On each side of a robotic mower this part carries a wheel's gearmotor in the chassis wall and keeps hosed water out. Measure outward along the axle from the wall's seat. The wall has a 57 mm opening and four M4 inserts on a 58 mm square. The gearbox, 52 mm across, is joined to this part first, and both then go in through the opening from outside; its face is at 26 mm, with four M4 threads on a 44 mm circle. Its 12 mm shaft needs a 12 × 28 × 8 ball bearing and a 12 × 28 × 7 lip seal. The gearbox's own pilot, 22 mm across and 2 mm high, is loose, so the bearing must set the centre. The wheel's hub begins at 54 mm. The wheel's middle, at 67 mm, may carry 132 N, and the drive peaks at 8 N m. The maker needs 20,000 a year.

One piece has to align bearing, gearbox and wall, so I mould it in PA6-GF30, which is strong and stiff enough to hold a bearing. The bearing's seat is milled true after moulding, to 27.94 mm, and grips the 28 mm ring.

A 70 mm square flange, 3.5 mm thick, takes the four bolts. The wheel's moment of 132 × 67 = 8.8 N m puts about 76 N on each of the two loaded bolts. A 56.7 mm pilot enters the wall, and a groove in the flange's back holds a 60 × 2 O-ring.

The gearbox sits in a bore with at least 0.4 mm free all round, so only the bearing centres it. It is screwed to a 3 mm web from outside, with a bonded sealing washer under each screw's head, because these holes lead into the chassis. At 8 N m each of its four screws passes on 91 N. Beyond the web a neck with a wall of about 3 mm holds the bearing against a shoulder at 30 mm, then the seal, and ends at 45 mm, clear of the hub.

The part in CadQuery (millimetres):

```python
"""Motor mount."""

import cadquery as cq

WALL = 3                      # the web that the gearbox is screwed to
WHEEL_SEAT = 27.94
MOUNT_SIDE = 70
MOUNT_HOLE = 57
MOUNT_DEEP = 26
MOUNT_BOLT = 29
GEARBOX = (52, 54)
GEARBOX_SCREW_R = 22


def turned(profile):
    """A solid of revolution about Z from its half section (r, z)."""
    return cq.Workplane("XZ").polyline(profile).close().revolve(360, (0, 0, 0), (0, 1, 0))


MOUNT_FLANGE = 3.5
SEAT_Z = MOUNT_DEEP + WALL + 1      # the wheel bearing's shoulder

r = GEARBOX[0] / 2
flange = cq.Sketch().rect(MOUNT_SIDE, MOUNT_SIDE).vertices().fillet(8).reset()
mount = cq.Workplane("XY").placeSketch(flange).extrude(MOUNT_FLANGE, taper=1)
mount = mount.union(turned([
    (0, -2.8),
    (MOUNT_HOLE / 2 - 0.6, -2.8),
    (MOUNT_HOLE / 2 - 0.15, -2),
    (MOUNT_HOLE / 2 - 0.15, 1),
    (r + 3.6, 1),
    (r + 3, MOUNT_DEEP + WALL),
    (17, MOUNT_DEEP + WALL),
    (16.7, SEAT_Z + 15),
    (0, SEAT_Z + 15),
]))
# gearbox, and the seat of bearing and lip seal; the gearbox's pilot has 0.4 all round, so that the bearing alone centres it
mount = mount.cut(turned([
    (0, -3),
    (r + 0.8, -3),
    (r + 0.4, MOUNT_DEEP),
    (11.4, MOUNT_DEEP),
    (11.4, SEAT_Z),
    (WHEEL_SEAT / 2, SEAT_Z),
    (WHEEL_SEAT / 2, SEAT_Z + 14.4),
    (14.6, SEAT_Z + 15),
    (0, SEAT_Z + 15),
]))
# groove for an O-ring 60 x 2
mount = mount.cut(cq.Workplane("XY").circle(32.5).circle(29.8).extrude(1.5))
mount = (
    mount.copyWorkplane(cq.Workplane("XY", origin=(0, 0, MOUNT_FLANGE)))
    .rarray(2 * MOUNT_BOLT, 2 * MOUNT_BOLT, 2, 2)
    .hole(2 * 2.2, MOUNT_FLANGE)
)
mount = (
    mount.copyWorkplane(cq.Workplane("XY", origin=(0, 0, MOUNT_DEEP + WALL)))
    .polarArray(GEARBOX_SCREW_R, 0, 360, 4)
    .hole(2 * 2.3, WALL + 0.1)
)

result = mount
```
